We need the floor and rear wall of a walker's control box, which is also the frame's only cross member. Datum: middle of the underside; x across, y back, z up, in mm.

- End plates: inner faces at x ±226, 150 deep, 159 high; M3 screws at y 63, z 15, 72 and 128.
- Hood (1.5 sheet) forms front and top. Five M4 at x 0, ±105, ±210 join it at y -64 below, and at z 149 behind.
- Frame feet below: M5 at x ±208, y ±12.
- Battery bridge: M3 at x ±108, y ±24.
- Two driver boards: M3 at x ±161 ±26.5, y 16 ±45.5.
- Brake resistor behind: two M3, at x 145.1, z 86.3 and at x 184.9, z 107.7.
- Rear panel, z 117: sensor M18 at x 0, stop button 22 at -150, switch 19 x 12.7 at -95, socket M8 at -60, lamp M8 at 75; a buzzer sounds through it.

Twist between the ends reaches 116 N m. Light rain. 50 a year.

116 N m of twist is easy for a closed tube and hopeless for an open one, so this part must join the hood all along two seams. Shear flow is 116 N m / (2 x 150 x 159 mm²) = 2.4 N/mm, or about 220 N on each M4 screw on average.

It is one sheet of 5052-H32, 2 mm thick, laser-cut and bent, since this alloy bends without cracking. One long bend makes floor and wall. Two flanges, 20 mm deep and from 5 to 137 mm up, meet the end plates; they carry pressed-in M3 nuts, so the screws go in from outside. Above them the wall widens to 451 mm and closes the corners.

The floor stops at y -73.3, just behind the hood's front. Every hole is cut in the flat, including a grille of 32 holes of 3 mm for the buzzer and two drain holes in the floor near the rear wall.

The part in FreeCAD (millimetres):

```python
"""Box base."""

import math
import FreeCAD as App
import Part
from FreeCAD import Vector

SIDE = 244  # from the middle to each side frame
SIDES = (1, -1)
NODE_W = 30
FRAME_BOLT_Y = 12
BOX_X, BOX_Y, BOX_Z = SIDE - NODE_W / 2, 75, (335, 494)
END_T = 3
BASE_T = 2
HOOD_T = 1.5
FLANGE = 20
INSIDE_X = BOX_X - END_T
BOX_H = BOX_Z[1] - BOX_Z[0]
SENSOR_HOLE = 18.3
HOOD_PLAY = 0.4
GASKET_Z = 138
SEAM_SCREWS_X, SEAM_Y, SEAM_Z = (-210, -105, 0, 105, 210), -64, 149  # they close hood and base into one tube, which takes the twist between the side frames
GRILLE_D, GRILLE_X, GRILLE_Z, DRAIN_Y = 3, range(0, 43, 6), range(412, 431, 6), 62  # the buzzer sounds toward the user; the floor drains beneath
BACK_SCREWS_Y = 63
BACK_SCREWS_Z = (15, 72, 128)
FOOT_SCREW_X = 18
BRIDGE_SCREW = (108, 24)
DRIVER_HOLES = (91, 53)
DRIVER_AT = (161, 16)
RESISTOR_AT = (165, 432)
RESISTOR_HOLES = ((-19.85, -10.7), (19.85, 10.7))
PANEL_Z, STOP_X, SWITCH_X, JACK_X, LAMP_X = 452, -150, -95, -60, 75  # on the rear wall
X, Y, Z = Vector(1, 0, 0), Vector(0, 1, 0), Vector(0, 0, 1)


def drill(at, way, d):
    """A cutter for a hole through the sheet, from a point on its outside along a direction."""
    return Part.makeCylinder(d / 2, BASE_T + 2, at - way, way)


def grid(width, depth):
    return [(i * width / 2, j * depth / 2) for i in (-1, 1) for j in (-1, 1)]


def angle_section(corner, legs, t):
    """A bent corner of sheet, inside radius t: its outer corner point and the lengths of its two legs, with their signs."""
    (x, y), (a, b) = corner, legs
    i, j = math.copysign(t, a), math.copysign(t, b)
    center = Vector(x + 2 * i, y + 2 * j, 0)
    middle = Vector(i, j, 0) * math.sqrt(0.5)
    outer = Part.Arc(Vector(x, y + 2 * j, 0), center - middle * 2, Vector(x + 2 * i, y, 0))
    inner = Part.Arc(Vector(x + 2 * i, y + j, 0), center - middle, Vector(x + i, y + 2 * j, 0))
    leg_a = Part.makePolygon([Vector(x + 2 * i, y, 0), Vector(x + a, y, 0), Vector(x + a, y + j, 0), Vector(x + 2 * i, y + j, 0)])
    leg_b = Part.makePolygon([Vector(x + i, y + 2 * j, 0), Vector(x + i, y + b, 0), Vector(x, y + b, 0), Vector(x, y + 2 * j, 0)])
    return Part.Face(Part.Wire([outer.toShape(), *leg_a.Edges, inner.toShape(), *leg_b.Edges]))


FLOOR_X, FLOOR_FRONT = INSIDE_X - 2, HOOD_T + 0.2 - BOX_Y
CLINCH = {3: (4.2, 6.3, 1.5), 4: (5.4, 7.9, 2)}  # clinch nuts by thread: hole, outside, height
CLINCH_D = CLINCH[3][0]
SEAM_HOLE_D = 5
DRIVER_SPOTS = [(s * DRIVER_AT[0] + x, DRIVER_AT[1] + y) for s in SIDES for y, x in grid(*DRIVER_HOLES)]
BRIDGE_SPOTS = grid(2 * BRIDGE_SCREW[0], 2 * BRIDGE_SCREW[1])
RESISTOR_SPOTS = [(RESISTOR_AT[0] + x, RESISTOR_AT[1] + z) for x, z in RESISTOR_HOLES]
FOOT_SPOTS = [(s * (INSIDE_X - FOOT_SCREW_X), i * FRAME_BOLT_Y) for s in SIDES for i in SIDES]
FLOOR_HOLES = [*[(*p, CLINCH_D) for p in DRIVER_SPOTS], *[(*p, 3.6) for p in BRIDGE_SPOTS], *[(*p, 5.8) for p in FOOT_SPOTS],
               *[(x, SEAM_Y, SEAM_HOLE_D) for x in SEAM_SCREWS_X], *[(x, DRAIN_Y, GRILLE_D) for x in (GRILLE_X[0], GRILLE_X[-1])]]
PANEL_HOLES = [*[(x, PANEL_Z, d) for x, d in ((0, SENSOR_HOLE), (STOP_X, 22.3), (JACK_X, 8.2), (LAMP_X, 8.2))], *[(*p, CLINCH_D) for p in RESISTOR_SPOTS],
               *[(x, BOX_Z[0] + SEAM_Z, SEAM_HOLE_D) for x in SEAM_SCREWS_X], *[(x, z, GRILLE_D) for x in GRILLE_X for z in GRILLE_Z]]
SWITCH_CUTOUT = (19.2, 12.9)
BACK_FLANGE_Z = (2 * BASE_T + 1, GASKET_Z - 1)
HOOD_X = INSIDE_X - HOOD_PLAY
EAR_Z = BACK_FLANGE_Z[1] + BASE_T

neck = INSIDE_X - 2 * BASE_T
part = angle_section((BOX_Y, 0), (FLOOR_FRONT - BOX_Y, BOX_H), BASE_T).extrude(Z * (2 * neck))
part.Placement = App.Placement(Vector(-neck, 0, 0), App.Rotation(Vector(1, 1, 1), 120))  # the section lies in y and z

front, back = FLOOR_FRONT + 2, BOX_Y - 2 * BASE_T - 2
pieces = [Part.makeBox(2 * FLOOR_X, back - front, BASE_T, Vector(-FLOOR_X, front, 0))]
for s in SIDES:
    flange = angle_section((s * INSIDE_X, BOX_Y), (-s * 10, -FLANGE), BASE_T).extrude(Z * (BACK_FLANGE_Z[1] - BACK_FLANGE_Z[0]))
    pieces.append(flange.translated(Z * BACK_FLANGE_Z[0]))
# above its flanges the wall reaches the end plates
pieces.append(Part.makeBox(2 * HOOD_X, BASE_T, BOX_H - EAR_Z, Vector(-HOOD_X, BOX_Y - BASE_T, EAR_Z)))
part = part.multiFuse(pieces).removeSplitter()

cutters = [drill(Vector(x, y, 0), Z, d) for x, y, d in FLOOR_HOLES]
cutters += [drill(Vector(x, BOX_Y, z - BOX_Z[0]), -Y, d) for x, z, d in PANEL_HOLES]
cutters += [drill(Vector(s * INSIDE_X, BACK_SCREWS_Y, z), X * -s, CLINCH_D) for s in SIDES for z in BACK_SCREWS_Z]
cutters.append(Part.makeBox(SWITCH_CUTOUT[0], 3 * BASE_T, SWITCH_CUTOUT[1],
                            Vector(SWITCH_X - SWITCH_CUTOUT[0] / 2, BOX_Y - 1.5 * BASE_T, PANEL_Z - BOX_Z[0] - SWITCH_CUTOUT[1] / 2)))

result = part.cut(cutters)
Part.show(result)
```
